- Passes torque from one pinion to the next in a servo's gear train, at 4:1.
- Driving pinion: 9 teeth, module 0.4, 20°, shift +0.4, axis 9 mm away.
- Driven pinion, coaxial: its shoulder is the datum, z 0. Above it stands a stub 2.7 mm long with ten module 0.5 teeth, 5.0 mm over the tips and 4.15 mm at the roots. The wheel is fixed on this stub for good.
- Driving teeth span z -0.5 to 2.7.
- Another wheel turns below z -0.5, and a bush begins at z 2.8. A 6.7 mm shaft stands 11 mm from the axis.
- At stall: 0.75 N m, or 104 N at the teeth. Greased.
- 100,000 needed a year.

Four to one on nine teeth makes 36 teeth, 14.9 mm over the tips. That leaves about 0.2 mm to the shaft 11 mm away, so the wheel cannot grow. Its shift of -0.4 answers the pinion's.

The wheel is a flat disc, 2.5 mm thick, turned from 16MnCr5 bar, broached, hobbed and case-hardened, since it meshes with a hard pinion under 104 N.

The hole is broached with ten tooth spaces that fit the stub, 0.02 mm tight over the tips. Torque passes by form: 750 / 2.4 = 310 N spread over ten flanks, about 80 MPa. A press on a smooth stub would have to carry it all by friction. A countersink on the lower face leads the stub in. The wheel ends 0.2 mm below the stub, so only the pinion can touch the bush.

The part in CadQuery (millimetres):

```python
"""Third wheel."""

import math
import cadquery as cq

LEAD_IN = 0.3
STAGES = [(9, 48, 0.3), (11, 49, 0.3), (9, 36, 0.4), (10, 34, 0.5)]
PRESSURE_ANGLE, SHIFT, TOPPING = 20, 0.4, 0.05  # pinions are shifted out and topped, wheels shifted in
BACKLASH = [0.02, 0.02, 0.02, 0.015]  # off each gear of a stage; its centres may close by 0.04
WHEEL_FACE = [1, 1.8, 2.5, 4.2]
TOOTH_PRESS = 0.02


def turned(corners):
    """A body of revolution about Z, from corners (radius, z)."""
    return cq.Workplane("XZ").polyline(corners).close().revolve(360, (0, 0), (0, 1))


def polar(radius, angle):
    return radius * math.cos(angle), radius * math.sin(angle)


class Teeth:
    """Involute teeth, the first one centred on +X."""

    def __init__(self, count, module, shift, backlash, topping=0):
        self.count, self.module, self.shift, self.backlash = count, module, shift, backlash
        self.pitch_r = count * module / 2
        self.base_r = self.pitch_r * math.cos(math.radians(PRESSURE_ANGLE))
        self.tip_r = self.pitch_r + (1 + shift - topping) * module
        self.root_r = self.pitch_r - (1.25 - shift) * module
        self.foot_r = max(self.base_r, self.root_r + 0.25 * module)
        self.socket_r = self.root_r + 0.45 * module

    def half(self, radius):
        """Half the angle that a tooth covers at this radius."""
        angle, local = math.radians(PRESSURE_ANGLE), math.acos(min(self.base_r / radius, 1))
        thickness = self.module * (math.pi / 2 + 2 * self.shift * math.tan(angle)) - self.backlash
        return thickness / (2 * self.pitch_r) + math.tan(angle) - angle - math.tan(local) + local

    def outline(self):
        radii = [self.foot_r + (self.tip_r - self.foot_r) * (k / 4) ** 1.5 for k in range(5)]
        step = 2 * math.pi / self.count
        sketch = cq.Workplane("XY")
        for at in (k * step for k in range(self.count)):
            rising = [polar(r, at - self.half(r)) for r in radii]
            falling = [polar(r, at + self.half(r)) for r in reversed(radii)]
            sketch = (
                sketch.spline(rising)
                .threePointArc(polar(self.tip_r, at), falling[0])
                .spline(falling)
                .threePointArc(polar(self.root_r, at + step / 2), polar(self.foot_r, at + step - self.half(self.foot_r)))
            )
        return sketch.close()

    def socket(self, radius):
        """Corners of the toothed hole that grips these teeth, topped at this radius."""
        inner, outer = self.socket_r, radius - TOOTH_PRESS / 2
        corners = [(inner, -1), (outer, -1), (outer, 1), (inner, 1)]
        return [polar(r, 2 * math.pi * k / self.count + side * self.half(r)) for k in range(self.count) for r, side in corners]


PINIONS = [Teeth(pinion, module, SHIFT, backlash, TOPPING) for (pinion, _, module), backlash in zip(STAGES, BACKLASH)]
WHEELS = [Teeth(wheel, module, -SHIFT, backlash) for (_, wheel, module), backlash in zip(STAGES, BACKLASH)]


def wheel_socket(stage):
    """The broached hole of this stage's wheel, for the next stage's pinion."""
    return PINIONS[stage + 1].socket(PINIONS[stage + 1].pitch_r)


def socket_mouth(stage, z, way):
    """The countersink that leads the pinion in, from z upward (way 1) or downward (-1)."""
    r = PINIONS[stage + 1].socket_r + LEAD_IN
    return turned([(0, z), (r, z), (r - 2 * LEAD_IN, z + way * 2 * LEAD_IN), (0, z + way * 2 * LEAD_IN)])


stage = 2
z_mouth = 0
way = 1

result = (
    WHEELS[stage].outline()
    .polyline(wheel_socket(stage)).close()
    .extrude(WHEEL_FACE[stage])
    .cut(socket_mouth(stage, z_mouth, way))
)
```
